A yoke rocks on a cross shaft at the heel of a brace and has to stay in the middle, so that the rope above it pulls straight. This part goes on the shaft at each side of the yoke.

- Shaft: 11.95 mm in diameter.
- Inner neighbour: a bronze bush collar, 18 mm in diameter, with its face 29 mm from the middle.
- Outer neighbour: a flat side plate at 49 mm, with the shaft let into it through a 12 mm seat.
- The yoke must stay within half a millimetre of the middle and must never be pinched.
- Only small side forces, with grease and some dust. Weight at the foot counts.
- 4 a year.

There is 20 mm between collar and plate. A tube 19.8 mm long leaves 0.2 mm a side, so the yoke turns freely and can wander no more than 0.2 mm from the middle.

That is true of the drawn sizes only. The 0.4 mm in all also has to take up the errors of six lengths: two spacers, two collars, the yoke and the distance between the plates. At 0.1 mm each they add up to 0.6 mm, which would pinch the yoke. So the spacers are finished last: measure between the plates, screwed up on the shaft, and over the two collars, and face both spacers to half the difference less 0.2 mm.

Side forces are small, so 6061 aluminium is enough and keeps weight off the foot. The part is turned, drilled and parted from bar.

The bore is 12.1 mm, an easy slip over the shaft. The outside is 15 mm. That is wider than the plate's 12 mm seat, so the spacer rests on the plate's face and can't enter the seat, and it stays inside the 18 mm collar, which gives it a full ring to run against. Both ends have their outer edges chamfered 0.3 mm, and the part fits either way round.

The model, in OpenSCAD:

```openscad
// Shaft spacer. Keeps the yoke in the middle of the heel shaft.
//
// z runs along the shaft, from the side plate's face (49 mm from the middle) towards the yoke.

$fn = 96;

BAND_Y = 66;
STRUT_T = 8;
LINK_Y = BAND_Y - STRUT_T;
HEEL_T = 8;
ANKLE_GAP = 1;
HEEL_Y = LINK_Y - ANKLE_GAP - HEEL_T;
SHAFT_D = 12;
YOKE_W = 54;
YOKE_BORE = 15;
BUSH_FLANGE = 2;
d = YOKE_BORE;
bore = SHAFT_D + 0.1;
length = HEEL_Y - YOKE_W / 2 - BUSH_FLANGE - 0.2;
chamfer = 0.3;

module bush() {
    rotate_extrude()
        polygon([
            [bore / 2, 0],
            [d / 2 - chamfer, 0],
            [d / 2, chamfer],
            [d / 2, length - chamfer],
            [d / 2 - chamfer, length],
            [bore / 2, length]
        ]);
}

bush();
```
